Two of these legs carry a bridge, on which the guide column of a shoe drop tester stands. Heights are from the foot, and depths from the leg's middle.

- The leg joins a horizontal 200 × 60 mm box beam with a 4 mm wall. The beam's top is at 228.5 mm, flush with the leg's outer face at the corner.
- At least 165 mm must stay clear beneath the beam.
- An angle bracket lies against the outer face, with M6 holes at height 25, depths ±25 and ±75 mm.
- A tapped strip inside takes these screws. It is held by two M4 screws at height 25, depths ±50 mm, whose heads must clear the bracket.
- A cable clip needs an M4 thread at height 160, depth −80 mm.
- Each leg takes 4 kN downward, 104 mm in front of its middle. The load enters the beam 75 mm inboard of the leg's centre line.

Two are needed a year.

Matching the beam's section gives a closed corner, so the leg is 200 × 60 × 4 mm box, sawn at 45 degrees at the top and welded. Aluminium 6061 matches the beam and keeps the bridge light. The feet are milled after welding, because the weld pulls them out of plane.

The section is ample. Direct load gives 4,000 / 2,016 = 2 MPa, and the forward offset adds about 4.5 MPa. If the leg also took the beam's whole end moment, 4 kN × 75 mm, that would add 6.7 MPa. The sum is about 13 MPa, low even for metal softened by welding.

The outer wall has four 6.6 mm holes for the M6 screws. The two M4 holes are countersunk so that the bracket lies flat. The clip's thread is tapped in the wall. All holes are symmetrical or harmless on the other side, so one leg pattern serves both ends.

The model, in build123d:

```python
"""Bridge leg. The outer face is x = 0."""

from build123d import *

CLEAR = {3: 3.4, 4: 4.5, 5: 5.5, 6: 6.6, 8: 9, 12: 13.5}
COUNTERSINK = {4: 9.4, 5: 11.6, 8: 18.4}  # for ISO 10642
BASE_T = 12
FRAME_D = 200
BRIDGE_TOP = 240
BOX_H = 60
BOX_WALL = 4
SEAT_SKIM = 0.5
LEG_H = BRIDGE_TOP + SEAT_SKIM - BASE_T
ANGLE_GAUGE = 25
ANGLE_ROW = (-75, -25, 25, 75)
STRIP_KEEPERS = (-50, 50)
P_CLIP_AT = (-80, 160)  # its screw on the right leg; the left leg is the same piece
LOW = (Align.CENTER, Align.CENTER, Align.MIN)
RIGHT = Rot(0, 90, 0)


class Bored(BasePartObject):
    """A hole from the face down, plain or with a counterbore (diameter, depth), a countersink or a lead-in at both ends."""

    def __init__(self, d, depth, counterbore=None, countersink=None, lead_in=0):
        r = d / 2
        if counterbore:
            mouth = [(counterbore[0] / 2, 0), (counterbore[0] / 2, -counterbore[1]), (r, -counterbore[1])]
        elif countersink or lead_in:
            rim = countersink / 2 if countersink else r + lead_in
            mouth = [(rim, 0), (r, r - rim)]
        else:
            mouth = [(r, 0)]
        end = [(r, lead_in - depth), (r + lead_in, -depth)] if lead_in else [(r, -depth)]
        section = Face(Wire.make_polygon([(x, 0, z) for x, z in [(0, 0), *mouth, *end, (0, -depth)]]))
        super().__init__(Solid.revolve(section, 360, Axis.Z), mode=Mode.SUBTRACT)


with BuildPart() as leg:
    with BuildSketch(Plane.XZ):
        Polygon((0, 0), (0, LEG_H), (-BOX_H, LEG_H - BOX_H), (-BOX_H, 0), align=None)
    extrude(amount=FRAME_D / 2, both=True)
    with Locations((-BOX_H / 2, 0)):
        Box(BOX_H - 2 * BOX_WALL, FRAME_D - 2 * BOX_WALL, LEG_H, align=LOW, mode=Mode.SUBTRACT)
    with Locations([Pos(0, y, ANGLE_GAUGE) * RIGHT for y in ANGLE_ROW]):
        Bored(CLEAR[6], BOX_WALL)
    with Locations([Pos(0, y, ANGLE_GAUGE) * RIGHT for y in STRIP_KEEPERS]):
        Bored(CLEAR[4], BOX_WALL, countersink=COUNTERSINK[4])
    with Locations(Pos(0, *P_CLIP_AT) * RIGHT):
        Bored(4, BOX_WALL)

result = leg.part
```
